Under the cap of a robot's wrist joint, loose wires arch over a spinning encoder disc. A guard has to keep them apart and carry the part that ties the wires down. The origin is the joint's axis; X points to the side where the plugs are.

Requirements:
- Cover the 38 mm disc, which spins below it.
- Rest on three M3 hexagon standoffs, 34 mm from the axis at 60°, 180° and 300°; three more screw on from above and carry the cap.
- Carry a plastic bush of 14 mm diameter in the middle, held by two M2 screws 14.5 mm either side of the axis, square to X. They pass through the plate into a round encoder read head, 34 mm across, which hangs under it.
- Leave the upright plugs free: a row at x = 25 mm, from y = −16 to 17 mm.
- Dry, closed space; hands reach in during service.
- 6,000 a year.

A flat plate does the whole job, so I laser cut it from 1.5 mm 5052 sheet and tumble it, which takes the sharp edges off for the hands that reach in.

The middle is a 40 mm disc, 1 mm larger all round than the encoder it covers. Three arms, 9 mm wide, run out to the standoffs and leave the room between them open. The plugs stand in the gap toward X, outside the disc, where fingers can get at them. The standoffs clamp the arms from both sides, so the cap's load passes straight through and doesn't bend the plate.

The arms meet the disc in 5 mm radii. The centre hole is 14.4 mm, so the bush drops in with 0.2 mm all round and its screws hold it. There is also a 7 mm sight hole beside it.

The model, in CadQuery:

```python
"""Small guard plate."""

import math
import cadquery as cq

CLEAR = {2: 2.4, 3: 3.4, 4: 4.5, 5: 5.5, 6: 6.6, 8: 8.5, 10: 11}


class Spindle:
    """What sits on a motor shaft. The wrist joints share one set."""

    def __init__(self, axle, disc):
        self.axle = axle  # drawn tube that carries the wires
        self.disc = disc  # optical disc

    bush = property(lambda s: s.axle + 2)
    poles = property(lambda s: s.axle + 14)  # outside of the magnetic ring


WRIST = Spindle(axle=12, disc=38)
GUARD = 1.5
SIGHT_HOLE = 7


class Joint:
    """One size of joint module. Z runs from the output face to the cap, X out of the side port."""

    def __init__(self, spindle, post_radius, posts):
        self.spindle = spindle
        self.post_radius = post_radius
        self.posts = posts


SMALL = Joint(WRIST, post_radius=34, posts=3)


def polar(radius, angle):
    return radius * math.cos(math.radians(angle)), radius * math.sin(math.radians(angle))


def bolt_circle(diameter, count, start=0.5):
    """Evenly spaced points; start is the first one's angle in pitches."""
    return [polar(diameter / 2, (k + start) * 360 / count) for k in range(count)]


def post_points(j):
    return bolt_circle(2 * j.post_radius, j.posts)


def head_points(s):
    return [(0, side * (s.poles / 2 + 1.5)) for side in (1, -1)]


def guard_plate(j):
    """It keeps the wires off the encoder discs, and carries the axle's bush with the read head."""
    middle = j.spindle.disc / 2 + 1
    plate = cq.Workplane("XY").circle(middle).extrude(GUARD)
    for k in range(j.posts):
        arm = (
            cq.Workplane("XY")
            .transformed(rotate=(0, 0, (k + 0.5) * 360 / j.posts))
            .center(j.post_radius / 2, 0)
            .slot2D(j.post_radius + 9, 9)
            .extrude(GUARD)
        )
        plate = plate.union(arm)
    return (
        plate.edges("|Z")
        .filter(lambda e: math.hypot(e.Center().x, e.Center().y) < middle + 1 and abs(e.Center().y) > 0.001)
        .fillet(5)
        .faces(">Z")
        .workplane(origin=(0, 0, 0))
        .hole(j.spindle.bush + 0.4)
        .pushPoints([(-j.spindle.bush / 2 - SIGHT_HOLE, 0)])
        .hole(SIGHT_HOLE)
        .pushPoints(post_points(j))
        .hole(CLEAR[3])
        .pushPoints(head_points(j.spindle))
        .hole(CLEAR[2])
    )


result = guard_plate(SMALL)
```
